Between a small turbine and a helicopter's gearbox runs an intermediate shaft, at 7,290 rpm and up to 9.8 N m. It takes torque from one gear and passes it on to the next.

Along the axis, from the rear face of the first gear's hub:

- -7 to -1 mm: ball bearing of 8 mm bore, then a 1 mm shim.
- 0 to 16 mm: aluminium hub, 12 mm bore, 4 mm keyway with its floor 7.8 mm from the axis.
- 17 to 37 mm: the driven acetal gear, 30 teeth, module 2, 25 degrees, its axis 42 mm away.
- 39 to 45 mm: ball bearing of 8 mm bore, in a block that starts at 39 mm.

Tooth forces of 450 N at 8 mm and 820 N at 27 mm push the same way. It runs dry, in some dust. The yearly number is 15.

The centre distance leaves room for 12 teeth of module 2. A separate pinion would need a second key in little metal, so I cut the teeth on the shaft itself. They run from 16 to 37.5 mm and cover the gear's full face.

The neighbouring diameters, 12 and 11 mm, lie below the 19 mm root circle, so a hob can run out at both ends. The shaft is turned, hobbed and then slotted for a key 14 mm long.

The rear bearing carries about 600 N. Near the end of the key slot the bending moment is 600 x 17 - 450 x 5 = 7,950 N mm, which gives 94 MPa on the 9.5 mm round left there. Torsion adds 9,800 / 168 = 58 MPa. 42CrMo4 has ample strength for both.

The journals are 7.98 mm, a slip fit in the bearings. The load turns relative to the inner rings, which would creep on a loose journal and wear it, so both rings are bonded to the shaft with a retaining compound of medium strength. The 11 mm collar in front touches only the inner ring.

The model, in build123d:

```python
"""Layshaft."""

import math
from functools import cache
from build123d import *

SLIP = 0.02  # off the shaft of a spigot or a bonded seat
EDGE = 0.3  # lead-in of bores, and broken edge of turned pieces
BLOCK = 8  # thickness of the cross blocks
REAR_FACES = (-104, -92)
REAR_RECESS = 4
FRONT_X = -52
PRESSURE = 25
BACKLASH = 0.15
FACE = 16
ENGINE_TEETH, LAY_TEETH, LAY_PINION_TEETH, MAIN_TEETH = 13, 29, 12, 30
MODULE = {**dict.fromkeys((ENGINE_TEETH, LAY_TEETH), 1.5), **dict.fromkeys((LAY_PINION_TEETH, MAIN_TEETH), 2)}
LAY_GEAR_X = -95
LAY_SEAT = 12
LAY_KEY = (4, 14, 2.5)
BEARINGS = {"624": (4, 13, 5), "688": (8, 16, 5), "698": (8, 19, 6), "6800": (10, 19, 5), "6802": (15, 24, 5), "6902": (15, 28, 7), "6804": (20, 32, 7),
            "6004": (20, 42, 12), "6806": (30, 42, 7), "6808": (40, 52, 7)}
Z = Vector(0, 0, 1)


def polar(r, angle, z=0.0):
    return Vector(r * math.cos(math.radians(angle)), r * math.sin(math.radians(angle)), z)


def outline(points, plane=Plane.XY):
    """The sketch through corners (x, y) or (x, y, radius)."""
    corners = []
    for before, p, after in zip(points[-1:] + points[:-1], points, points[1:] + points[:1]):
        here = Vector(p[0], p[1])
        if len(p) < 3 or not p[2]:
            corners.append([here])
            continue
        a, b = (Vector(*before[:2]) - here).normalized(), (Vector(*after[:2]) - here).normalized()
        half = math.radians(a.get_angle(b)) / 2
        run = p[2] / math.tan(half)
        corners.append([here + a * run, here + (a + b).normalized() * (p[2] / math.sin(half) - p[2]), here + b * run])
    edges = []
    for corner, following in zip(corners, corners[1:] + corners[:1]):
        if len(corner) == 3:
            edges.append(Edge.make_three_point_arc(*corner))
        if (following[0] - corner[-1]).length > 1e-6:
            edges.append(Edge.make_line(corner[-1], following[0]))
    return plane.location * Face(Wire(edges))


def oblong(x0, x1, y0, y1, r=0):
    return [(x0, y0, r), (x1, y0, r), (x1, y1, r), (x0, y1, r)]


def slab(points, low, high, plane=Plane.XY, mode=Mode.ADD):
    """Extrudes an outline between two heights over its plane."""
    extrude(outline(points, plane.offset(low)), high - low, plane.z_dir, mode=mode)


def turned(profile, axis=Axis.Z, mode=Mode.ADD):
    """Revolves a section (r, place along the axis)."""
    if axis == Axis.Z:
        revolve(outline(profile, Plane.XZ), axis, mode=mode)
    else:
        revolve(outline([(p[1], p[0], *p[2:]) for p in profile]), axis, mode=mode)


def facing(angle):
    """The plane through the z axis that faces that way; its y is z."""
    return Plane((0, 0, 0), x_dir=polar(1, angle + 90), z_dir=polar(1, angle))


def key_seat(key, d, middle, angle=0):
    """A closed keyway in a shaft along z."""
    width, length, depth = key
    slab(oblong(-width / 2, width / 2, middle - length / 2, middle + length / 2, width / 2), d / 2 - depth, d, facing(angle), Mode.SUBTRACT)


def half_tooth(teeth, module, r, backlash, pressure_angle=20):
    """Half the angle that an involute tooth takes up at radius r."""
    pressure = math.radians(pressure_angle)
    roll = math.acos(min(module * teeth / 2 * math.cos(pressure) / r, 1))
    return (math.pi / 2 - backlash / module) / teeth + math.tan(pressure) - pressure - math.tan(roll) + roll


def spur_teeth(teeth, low, high):
    """Extrudes a solid gear with involute teeth, the first on +x."""
    module = MODULE[teeth]
    pitch = module * teeth / 2
    root, tip = pitch - 1.25 * module, pitch + module
    start = max(root, pitch * math.cos(math.radians(PRESSURE)))
    radii = [start + (tip - start) * k * k / 16 for k in range(5)]
    edges = []
    for k in range(teeth):
        at = lambda r, side, k=k: polar(r, 360 * k / teeth + side * math.degrees(half_tooth(teeth, module, r, BACKLASH * module / 2, PRESSURE)), low)
        edges += [Edge.make_spline([at(r, side) for r in radii]) for side in (-1, 1)]
        edges.append(Edge.make_three_point_arc(at(tip, -1), at(tip, 0), at(tip, 1)))
        edges.append(Edge.make_three_point_arc(at(root, 1), polar(root, 360 * (k + 0.5) / teeth, low), at(root, -1, k + 1)))
        if start > root:
            edges += [Edge.make_line(at(root, side), at(start, side)) for side in (-1, 1)]
    extrude(Face(Wire(edges)), high - low, Z)


LAY_PINION_END = FRONT_X - BLOCK / 2 - LAY_GEAR_X - 1.5
LAY_BEARING_X = REAR_FACES[1] - REAR_RECESS - BEARINGS["698"][2]


def layshaft_section(pinion):
    """z = 0 is the lay gear's rear face; pinion: the radius at the teeth."""
    rear, front, hub, r = LAY_BEARING_X - LAY_GEAR_X, LAY_PINION_END + 1.5, (LAY_SEAT - SLIP) / 2, (8 - SLIP) / 2
    return [(0, rear), (r - EDGE, rear), (r, rear + EDGE), (r, 0), (hub - EDGE, 0), (hub, EDGE), (hub, FACE), (pinion, FACE), (pinion, LAY_PINION_END), (5.5, LAY_PINION_END),
            (5.5, front), (r, front), (r, front + 6 - EDGE), (r - EDGE, front + 6), (0, front + 6)]


@cache
def make_layshaft():
    with BuildPart() as shaft:
        turned(layshaft_section(8))
        spur_teeth(LAY_PINION_TEETH, FACE, LAY_PINION_END)
        key_seat(LAY_KEY, LAY_SEAT, FACE / 2)
    return shaft.part


result = make_layshaft()
```
